- Moving plate of the slide that pushes a gear lever fore and aft. It joins carriages, screw drive and reaching arm.
- Datum: the screw's axis, level with the middle between the carriages; z forward, y right. All neighbours touch its underside.
- Two carriages at y = −45, z = ±31.5, each with four M4 threads in a 26 mm square, 5.5 mm deep.
- Drive block: M5 threads at y = ±15.5, z = −14.
- Arm: a 25.4 mm square tube at y = −88 with 3.2 mm walls. M6 screws come up through it at z = ±33, and 5 mm pins stand 3 mm into its wall at z = ±47.
- Load: 300 N in any level direction, 358 mm ahead, at y = −88 and up to 207 mm below the plate.
- 5 a year.

All three neighbours meet in one plane, so the saddle is flat: 7.94 mm 6061 plate, laser-cut, then drilled, counterbored and tapped in one clamping. The main field, 110 × 76 mm, takes the screws of carriages and arm. A tongue 30 mm wide reaches across to the drive block.

Sideways force is the hard case. It turns the arm with 300 N × 358 mm = 107 Nm. Pins 94 mm apart take 1.14 kN each from that, plus 150 N of direct load: 1.3 kN. On 5 × 3 mm of tube wall this is 86 MPa. The force also acts up to 207 mm below the plate, and so twists the tube about its length with 300 N × 207 mm = 62 Nm. The pins lie on the tube's middle line and can't hold that, so the two M6 screws do. The tube tips over its edge, 11.7 mm from them, which pulls each with 62 Nm / 11.7 mm / 2 = 2.7 kN; a stainless M6 of class 70 yields at 9 kN. Beside the tube the plate, 110 × 7.94 mm in section, bends at 54 MPa, a fifth of what 6061-T6 yields at.

The M4 heads sink 4.3 mm, which leaves 3.6 mm beneath them, so a stock M4 × 8 reaches 4.4 mm into the carriage without touching bottom. The M6 screws thread into the plate, so no nuts stand on top.

CAD program (FreeCAD, mm):

```python
"""Engage saddle. x points up from its underside, which lies 17.5 mm above the screw's axis; y and z are the brief's."""

import FreeCAD as App
import Part
from FreeCAD import Vector

PLATE_8 = 7.94
CLEAR = {3: 3.4, 4: 4.5, 5: 5.5, 6: 6.6, 8: 9, 10: 11, 12: 13}
CAP_HEAD = {3: 5.5, 4: 7, 5: 8.5, 6: 10, 8: 13, 10: 16, 12: 18}
NUT_L = 36
CAP_T = 4
GUIDE_Y = 45
CARRIAGE_PITCH, CARRIAGE_HOLES, SADDLE_HOME, SADDLE_L = 63, 26, 76, 110
BLOCK_HALF = 21
BLOCK_SCREW_Y = 15.5
NUT_BLOCK_T = 14
END_BUFFER_T = 15
SLIDE_HOME = CAP_T + END_BUFFER_T
GEAR_BAR_Y = -88
GEAR_BAR_SCREWS = 33
GEAR_BAR_PINS = 47
EAST = Vector(1, 0, 0)


def grid(across, along):
    return [(i * across / 2, j * along / 2) for i in (-1, 1) for j in (-1, 1)]


def about(size):
    return -size / 2, size / 2


def window(ys, zs, r):
    """A plate with rounded corners, between these edges."""
    box = Part.makeBox(PLATE_8, ys[1] - ys[0], zs[1] - zs[0], Vector(0, ys[0], zs[0]))
    corners = [e for e in box.Edges if e.BoundBox.XLength > PLATE_8 / 2]
    return box.makeFillet(r, corners)


def holes(places, d, deep):
    return [Part.makeCylinder(d / 2, deep, Vector(*p), -EAST) for p in places]


def counterbored(places, m, deep, sunk):
    return holes(places, CLEAR[m], deep) + holes(places, CAP_HEAD[m] + 1, sunk)


NUT_BLOCK_Z = SLIDE_HOME + NUT_L - SADDLE_HOME + NUT_BLOCK_T / 2  # from the saddle's middle


def carriage_holes(side):
    """(y, z) from the saddle's middle."""
    return [(side * GUIDE_Y + y, end * CARRIAGE_PITCH / 2 + z) for end in (-1, 1) for y, z in grid(CARRIAGE_HOLES, CARRIAGE_HOLES)]


NUT_BLOCK_HOLES = [(side * BLOCK_SCREW_Y, NUT_BLOCK_Z) for side in (-1, 1)]


def make_engage_saddle():
    plate = window((GEAR_BAR_Y - 13, 20 - GUIDE_Y), about(SADDLE_L), 4)
    arm = window((-GUIDE_Y, BLOCK_HALF + 1), (NUT_BLOCK_Z - 15, NUT_BLOCK_Z + 15), 4)
    saddle = plate.fuse(arm).removeSplitter()
    cutters = counterbored([(PLATE_8, y, z) for y, z in carriage_holes(-1)], 4, PLATE_8, 4.3)
    cutters += holes([(PLATE_8, y, z) for y, z in NUT_BLOCK_HOLES], CLEAR[5], PLATE_8)
    cutters += holes([(PLATE_8, GEAR_BAR_Y, z) for z in about(2 * GEAR_BAR_SCREWS)], 6, PLATE_8)
    cutters += holes([(PLATE_8, GEAR_BAR_Y, z) for z in about(2 * GEAR_BAR_PINS)], 5, PLATE_8)
    for cutter in cutters:
        saddle = saddle.cut(cutter)
    return saddle


result = make_engage_saddle()
Part.show(result)
```
